Please draw the spindle for a small test cock. A flat screwdriver turns it, and its slot must show the setting: along the pipe for open, across for shut.

The ball is 12 mm in diameter. From its centre outward: the ball's slot is 2.2 wide, its floor at 4.4, and lies across the ball's bore. The body has a 9.4 recess with a shoulder at 7.2, then a 7 mm hole that ends at 16.5. An O-ring, 4.5 × 1.5, seals in that hole at 20% squeeze. A steep lead-in takes up the first 0.7 of the hole.

The spindle must not blow out at 20.7 bar. The body's chamber, the only way in besides the hole, is 14 mm across. Allow 0.3 N·m. When shut, the ball must be free to move along the pipe. Outdoors, in water up to 60 °C. 120,000 a year, two per product.

The pressure pushes outward with 80 N at test, so a 9 mm collar inside the body holds the stem. It must then enter through the 14 mm chamber. At 12.9 mm long, with a chamfered top and a narrow tang, it just goes in upright.

I turn it from brass C360 bar. The shank is 6.92 mm in the 7 mm hole. Its groove, 4.6 mm at the floor and 2.15 wide, leaves the O-ring 1.2 mm, which is 20% squeeze. It begins at 12, well beyond the lead-in.

The tang is 2 mm thick. When the cock is shut it points along the pipe, and the ball slides along it on to its seat. It is the weakest section: 0.3 N·m gives about 30 MPa. The screwdriver slot, 1.2 mm wide and deep, is cut at right angles to the tang. That puts it parallel to the ball's bore, so it shows the setting. The slotted end stands 1 mm proud of the body.

CAD program (OpenSCAD, mm):

```openscad
// Cock stem. Fitted from inside, so that its collar keeps it from blowing out. The screwdriver slot lies along the ball's bore.

$fn = 96;
eps = 0.01;

STEM_PLAY = 0.08;
COCK_D = 19.5;
COCK_STEM_D = 7;
COCK_STEM_OUT = 17.5;
DRIVER_SLOT_W = 1.2;
DRIVER_SLOT_DEEP = 1.2;
COCK_SLOT_OUT = 4.4;
COCK_TANG_W = 2;
COCK_TANG_OUT = 6.2;
COCK_COLLAR_D = 9;
COCK_COLLAR_OUT = 7.2;
COCK_GROOVE_D = 4.6;
COCK_GROOVE_W = 2.15;
COCK_GROOVE_OUT = 12;

COCK_STEM_R = (COCK_STEM_D - STEM_PLAY) / 2;
COCK_STEM = [
    [COCK_STEM_R - 0.5, COCK_STEM_OUT],
    [COCK_STEM_R, COCK_STEM_OUT - 0.5],
    [COCK_STEM_R, COCK_COLLAR_OUT],
    [COCK_COLLAR_D / 2, COCK_COLLAR_OUT],
    [COCK_COLLAR_D / 2, COCK_SLOT_OUT + 0.2]
];

module ring(bore, outside, height) {
    difference() {
        cylinder(d = outside, h = height);
        translate([0, 0, -eps])
            cylinder(d = bore, h = height + 2 * eps);
    }
}

// What two flats take off a stem.
module flats(across, low, high) {
    for (side = [-1, 1])
        translate([0, side * (across / 2 + 5), (low + high) / 2])
            cube([20, 10, high - low], center = true);
}

module stem() {
    difference() {
        rotate_extrude()
            polygon(concat(
                [[0, COCK_STEM_OUT]],
                COCK_STEM,
                [[0, COCK_SLOT_OUT + 0.2]]
            ));
        translate([0, 0, COCK_GROOVE_OUT])
            ring(COCK_GROOVE_D, COCK_D, COCK_GROOVE_W);
        flats(COCK_TANG_W, COCK_SLOT_OUT, COCK_TANG_OUT);
        translate([0, 0, COCK_STEM_OUT])
            cube([DRIVER_SLOT_W, COCK_D, 2 * DRIVER_SLOT_DEEP], center = true);
    }
}

stem();
```
